- Joins a gas spring to a pin on a robot's lower arm. The spring always pushes, with 35 to 51 kN.
- Datum: the pin's axis, at the middle of the bearing's width.
- Bearing: needle roller, outer ring 85 diameter × 45 wide, to be held by a press fit. Its inner ring is 46 wide and clamped between a collar and a cap, both of which the eye must clear.
- The spring's line crosses the pin's axis squarely. Its end collar, 98 mm across, bears on the eye 112 mm from the pin's axis.
- An M20 stud stands 18 mm out of that collar and holds the two together.
- Swings through about 110°, all day.
- Factory air with weld spatter.
- 300 a year.

The force is a straight push from the stud's end to the bearing, so the eye is a ring with a thick shank on the spring's line. I mill it from a block of C45. At this volume a forging die isn't worth its cost.

The body is 45 mm thick, like the outer ring. That leaves 0.5 mm on each side to the collar and the cap. The bore is 84.94 mm, a 0.06 mm press on the ring, with about 10.5 mm of steel round it.

The shank is 64 mm wide and ends 112 mm from the pin. Its face passes 51 kN over roughly 64 × 45 mm, about 20 MPa. The M20 thread only holds the stud, since the spring never pulls. Where shank and ring meet, 14 mm fillets remove the sharp corner.

CAD program (FreeCAD, mm):

```python
"""Front eye. z is the pin's axis and the shank points to +x. z = 0 is one face of the eye, so the brief's datum lies at z = 22.5."""

import math
import FreeCAD as App
import Part
from FreeCAD import Vector

TIGHT = 0.02
PITCH = {3: 0.5, 4: 0.7, 5: 0.8, 6: 1, 8: 1.25, 10: 1.5, 12: 1.75, 16: 2, 20: 2.5, 24: 3}


def threaded(at, way, size, engaged):
    thread = math.ceil(engaged + 2 * PITCH[size])
    d = round(size - PITCH[size], 2)
    depth = math.ceil(thread + 2 * PITCH[size])
    return [
        Part.makeCylinder(size / 2, thread, at, way),
        Part.makeCylinder(d / 2, depth, at, way),
        Part.makeCone(d / 2, 0, 0.3 * d, at + way * depth, way),
    ]


EYE_T, EYE_OUTSIDE, EYE_SHANK = 45, 106, 64
EYE_BEARING = (60, 85, EYE_T)
FRONT_EYE_L = 112
SPRING_STUD = (20, 18)


def eye_outline(length):
    outside, half, corner = EYE_OUTSIDE / 2, EYE_SHANK / 2, 14
    # centre of the fillet between the round eye and the shank
    cy = half + corner
    cx = math.sqrt((outside + corner) ** 2 - cy ** 2)
    angle = math.atan2(cy, cx)
    middle = (angle + 2.5 * math.pi) / 2
    tx, ty = outside * math.cos(angle), outside * math.sin(angle)
    mx, my = cx + corner * math.cos(middle), cy + corner * math.sin(middle)
    edges = [
        Part.Arc(Vector(tx, ty, 0), Vector(-outside, 0, 0), Vector(tx, -ty, 0)).toShape(),
        Part.Arc(Vector(tx, -ty, 0), Vector(mx, -my, 0), Vector(cx, -half, 0)).toShape(),
        Part.LineSegment(Vector(cx, -half, 0), Vector(length, -half, 0)).toShape(),
        Part.LineSegment(Vector(length, -half, 0), Vector(length, half, 0)).toShape(),
        Part.LineSegment(Vector(length, half, 0), Vector(cx, half, 0)).toShape(),
        Part.Arc(Vector(cx, half, 0), Vector(mx, my, 0), Vector(tx, ty, 0)).toShape(),
    ]
    return Part.Face(Part.Wire(edges))


def eye_features(length):
    bore, lead = (EYE_BEARING[1] - 3 * TIGHT) / 2, 1
    return [
        Part.makeCylinder(bore, EYE_T + 2, Vector(0, 0, -1)),
        Part.makeCone(bore, bore + lead, lead, Vector(0, 0, EYE_T - lead)),
        *threaded(Vector(length, 0, EYE_T / 2), Vector(-1, 0, 0), *SPRING_STUD),
    ]


length = FRONT_EYE_L

eye = eye_outline(length).extrude(Vector(0, 0, EYE_T))
for feature in eye_features(length):
    eye = eye.cut(feature)

result = eye.removeSplitter()
Part.show(result)
```
